A 25 kg crawler is carried by a folding bail. One side member on each flank joins the bail's round bar to its pivot.

Measured from the pivot, with the bail lying level toward the tail:

- Pivot: shoulder screw, 8 mm across, shoulder 5 mm long.
- Ledge on the pivot block: 8.5 mm below the pivot, reaching 19 mm ahead of it and behind it, 5.5 mm wide. The member must rest on it when level, and again when swung up by 90°, so that the bail stops upright.
- Bar: 9.525 mm stainless rod in line with the pivot, its end 145 mm away, to be joined for good.
- Load: one side may carry the whole 245 N.
- Wet use, bare hands.
- 400 a year, two to a crawler.

Everything this part does lies in one plane, so it is a laser-cut profile of 4.76 mm 304 that needs no bending. That thickness turns freely on the 5 mm shoulder.

The strap is 17 mm wide. Its lower edge therefore lies 8.5 mm under the pivot and rests on the ledge when level. At the pivot end a heel stands up 19 mm, its end face also 8.5 mm from the pivot. Swung up, this face lands on the same ledge and stops the bail upright, so no separate stop is needed.

At the far end a fork, 9.7 mm wide and 20 mm deep, takes the rod and gives two long seams for TIG welding.

Bare hands fold the bail, and edges as sharp as the laser leaves them, or square outer corners on the fork, would cut them. The outer edges are therefore broken by 0.5 mm after cutting, which leaves a flat 3.8 mm wide to rest on the ledge, and these two corners are rounded to 2 mm. The fork's inner edges stay whole for the weld.

The pivot hole is reamed in a jig. Behind it 4 mm of metal remain, which 245 N shear over 2 x (4 x 4.76 - 0.25 for the broken edges) = 38 mm², under 7 MPa.

CAD program (CadQuery, mm):

```python
"""Bail strap."""

import math
import cadquery as cq

PIVOT_D = 8
ROD_D = 9.525
STRAP_T, STRAP_L, STRAP_W, STRAP_FORK = 4.76, 165, 17, 20
BLOCK_HALF = 19


def make_bail_strap():
    """Level, its edge lies on the block's ledge; upright, its heel does. The rod is welded into the fork."""
    half = STRAP_W / 2
    mid = (0.5 - half) / math.sqrt(2)
    strap = (
        cq.Workplane("XY")
        .moveTo(0, 0.5 - half)
        .lineTo(4, -half)
        .lineTo(STRAP_L, -half)
        .lineTo(STRAP_L, half)
        .lineTo(14, half)
        .lineTo(-2, BLOCK_HALF)
        .lineTo(-half, BLOCK_HALF)
        .lineTo(-half, 4)
        .lineTo(0.5 - half, 0)
        .threePointArc((mid, mid), (0, 0.5 - half))
        .close()
        .extrude(STRAP_T)
    )
    strap = (
        strap.edges("|Z")
        .filter(lambda e: e.Center().y > half + 1 or e.Center().x > STRAP_L - 1)
        .fillet(2)
    )
    # the outer edges are broken for bare hands
    strap = strap.faces("<Z").edges().chamfer(0.5)
    strap = strap.faces(">Z").edges().chamfer(0.5)
    # the fork's inner edges stay whole for the weld
    fork = cq.Workplane("XY", origin=(STRAP_L, 0, STRAP_T / 2)).box(2 * STRAP_FORK, ROD_D + 0.2, STRAP_T)
    strap = strap.cut(fork)
    return strap.faces(">Z").workplane(origin=(0, 0, STRAP_T)).hole(PIVOT_D)


result = make_bail_strap()
```
